Needed: 20,000 a year of the fixed inner length of a drone's folding rotor arm, which also carries the wiring and a hose, so a clear passage of 40 mm must run through it. Measured outward from the frame's face, and rising 2.5°, it passes through a 50.2 mm hole in the frame's 9 mm wall, is glued into a 50.2 mm socket from 0 to 56 mm, and ends, glued again, in the fold joint's 50.2 mm socket, which runs from 235 mm to a stop at 290 mm; both sockets have M5 threads above and below, at 40 and 262 mm, and the inner one a 4 mm drain underneath at 14 mm. The rotor lifts with up to 540 N at 835 mm, in rain and fertiliser.

Both sockets are round and in line, so a plain tube does the job: 50 mm 6061-T6, sawn to 299 mm, drilled in a jig and anodised. It reaches from the inside of the frame wall to the fold's stop.

The load sets the wall. At the screw holes 40 mm from the frame, bending is 540 N × 795 mm = 429 N m. With a 2 mm wall and both holes taken out, the section modulus is about 3,010 mm³, which gives 143 MPa against a yield of about 240, even if the socket carried none of it. A 1.5 mm wall would reach about 184 MPa.

The 46 mm bore leaves the wiring its passage. The 5.1 mm holes let the M5 screws enter the tube and fix its angle; the glue, 0.1 mm thick all round, takes up the play in the sockets and holds the tube. The 4 mm hole underneath lets water out at the low end, since the arm rises outward.

The part in OpenSCAD (millimetres):

```openscad
// Inner arm.

$fn = 192;
eps = 0.01;

SIDES = [-1, 1];
SEAT_WALL = 9;
ARM_D = 50;
INNER_WALL = 2;
FOLD_AT = 320;
SEAT_PEG = 40;
SEAT_DRAIN = 14;
DRAIN_D = 4;
FORK_SEAT = 30;
FORK_PEG = 58;
PEG_HOLE_D = 5.1;
HOLE_DEEP = 6;

INNER_ARM_ENDS = [-SEAT_WALL, FOLD_AT - FORK_SEAT];

// A tube along x.
module tube(d, wall, start, end) {
    translate([start, 0, 0])
        rotate([0, 90, 0])
            difference() {
                cylinder(d = d, h = end - start);
                translate([0, 0, -eps])
                    cylinder(d = d - 2 * wall, h = end - start + 2 * eps);
            }
}

// A hole into the arm at x, from the top (side = 1) or the bottom (side = -1).
module drill(x, side, d, deep) {
    rotate([side > 0 ? 0 : 180, 0, 0])
        translate([x, 0, ARM_D / 2 - deep])
            cylinder(d = d, h = deep + eps);
}

difference() {
    tube(ARM_D, INNER_WALL, INNER_ARM_ENDS[0], INNER_ARM_ENDS[1]);

    for (s = SIDES, x = [SEAT_PEG, FOLD_AT - FORK_PEG])
        drill(x, s, PEG_HOLE_D, HOLE_DEEP);

    drill(SEAT_DRAIN, -1, DRAIN_D, HOLE_DEEP);
}
```
